A motor's front ball bearing has to be held in its housing against 490 N of thrust toward the rear. Design the piece that holds it from behind.

Datum: rear face of the bearing's outer ring, z = 0, positive rearward. That ring is 90 mm across, and its face is flat from 76 to 88 mm; only the outer ring may be touched. It sits in a 90.02 mm bore, and the housing's hub ends at z = 0.7. Four 4.5 mm holes run through the hub on a 99 mm circle at 45°. Screws come through them from the front, M4, ending at z = 6.

Room: the rotor turns from z = 6.75 on, within radius 47. The winding begins at radius 56. A 50 mm shaft collar turns in the middle. The space is closed and greasy, up to 100 °C. Quantity: 3,000 a year.

The piece is a ring with a lip. The lip is 1 mm high and 89.8 across, so it enters the bore and meets the bearing first. The rest then stands 0.3 mm clear of the hub, and the screws always clamp the bearing.

- The bore is 78 mm. It leaves the shaft's collar free and bears on the outer ring alone.
- The outside is 107 mm, 2.5 mm inside the winding.
- The ring ends at z = 5, 1.75 mm from the turning rotor.
- Its four M4 threads are 4 mm long, one diameter. That is enough in steel and would be too short in aluminium.

At 1.2 N m each screw pulls about 1.5 kN, 6 kN together against the 490 N.

S235 tube is turned and parted off in one chucking, so lip and face are parallel. The threads are tapped in a jig, and zinc plating keeps off rust.

The model, in FreeCAD:

```python
"""Bearing retainer."""

import math
import FreeCAD as App
import Part
from FreeCAD import Vector

RETAINER_PCD = 99
LEAD = 0.5  # chamfer of the three front edges: bore, lip and outside
FRONT_BEARING = (40, 90, 23)
RETAINER_D, RETAINER_BORE, RETAINER_T, RETAINER_LIP, RETAINER_LIP_D = 107, 78, 4, 1, FRONT_BEARING[1] - 0.2


def polar(r, angle):
    return r * math.cos(math.radians(angle)), r * math.sin(math.radians(angle))


def circle_of(pcd, angles):
    return [polar(pcd / 2, a) for a in angles]


def quarters(angle):
    return [angle + 90 * k for k in range(4)]


RETAINER_HOLES = circle_of(RETAINER_PCD, quarters(45))


def half_section(points):
    """A face through (r, z) points, to be revolved about Z."""
    corners = [Vector(r, 0, z) for r, z in points]
    return Part.Face(Part.makePolygon(corners + corners[:1]))


lip, a, b, top = RETAINER_LIP_D / 2, RETAINER_BORE / 2, RETAINER_D / 2, RETAINER_LIP + RETAINER_T
section = half_section([(a + LEAD, 0), (lip - LEAD, 0), (lip, LEAD), (lip, RETAINER_LIP), (b - LEAD, RETAINER_LIP), (b, RETAINER_LIP + LEAD), (b, top), (a, top), (a, LEAD)])
retainer = section.revolve(Vector(0, 0, 0), Vector(0, 0, 1), 360)
holes = [Part.makeCylinder(2, top + 2, Vector(x, y, -1)) for x, y in RETAINER_HOLES]  # M4
retainer = retainer.cut(holes)

result = retainer
Part.show(result)
```
